- Joins a fuel nozzle's suction diaphragm to its latch: it holds three balls apart, and frees them when the diaphragm lifts.
- Datum: underside of the lower support plate, plus upward.
- Stack on the pin: two 0.8 mm plates with 5.1 mm holes, and between them a 1.2 mm diaphragm to be squeezed to 0.95 mm. An M3 lock nut, 4 mm high, and a 0.5 mm washer go on top.
- Balls: 5 mm, centres at -6.9, to be held 5.9 mm from the axis. They must come in to 4.1 mm within 3.5 mm of lift.
- The balls then drop 14 mm with their plunger and must not fall together.
- Plunger bore: 7 mm, bottom at -28.7.
- The balls press inward with 73 N in all, greased, friction about 0.1. The diaphragm has only 4 to 5 N, and a spring takes 1.7 N of it.
- 20,000 a year.

Friction decides this part. On a straight pin 73 N x 0.1 = 7.3 N would resist the lift, more than the diaphragm has. So the pin narrows downward by 4° where the balls sit. That returns 73 x tan 4° = 5.1 N and leaves 2.2 N. With the spring's 1.7 N the pull is 3.9 N, and friction still locks the pin.

From 6.94 mm the taper ends at -9, and a short cone drops to a 3.2 mm tail, where the ball centres come in to 4.1 mm. The tail reaches -27.2. Even with the pin lifted and the balls 14 mm down, it still stands between them.

At the top a 5 mm step, 2.55 mm long, sets the squeeze: the nut clamps the plates to it, not to the rubber. Above is the M3 stud with a relief.

The material is 420 stainless, turned, then hardened and ground where the balls run.

The model, in CadQuery:

```python
"""Latch pin, upright. The datum, the underside of the lower support plate, is at z = 101.2."""

from math import radians, tan
import cadquery as cq

PIN_TRUE_D = 6.94
PIN_TAIL_D = 3.2
PIN_STEP_D = 5
PIN_END = 74
PIN_CONE = 92.2
PIN_STUD = 5.5
PIN_TAPER, PIN_TAPER_TOP = 4, 95.2  # under the balls; it takes off much of their friction, and still locks
HEAD_FACE = 102
PLATE_T = 0.8
DIAPHRAGM_GAP = 0.95
PLATE_Z, PLATE_TOP = HEAD_FACE - PLATE_T, HEAD_FACE + DIAPHRAGM_GAP + PLATE_T


def pin_r(z):
    """The latch pin's radius on its taper."""
    return PIN_TRUE_D / 2 - (PIN_TAPER_TOP - z) * tan(radians(PIN_TAPER))


r, tail, step, top = PIN_TRUE_D / 2, PIN_TAIL_D / 2, PIN_STEP_D / 2, PLATE_TOP + PIN_STUD
pin = (
    cq.Workplane("XZ")
    .polyline([
        (0, PIN_END), (tail - 0.7, PIN_END), (tail, PIN_END + 1.2), (tail, PIN_CONE - 2), (pin_r(PIN_CONE), PIN_CONE),
        (r, PIN_TAPER_TOP), (r, PLATE_Z), (step, PLATE_Z), (step, PLATE_TOP), (1.15, PLATE_TOP), (1.15, PLATE_TOP + 1.2),
        (1.5, PLATE_TOP + 1.2), (1.5, top - 0.4), (1.1, top), (0, top),
    ])
    .close()
    .revolve(360, (0, 0, 0), (0, 1, 0))
)

result = pin
```
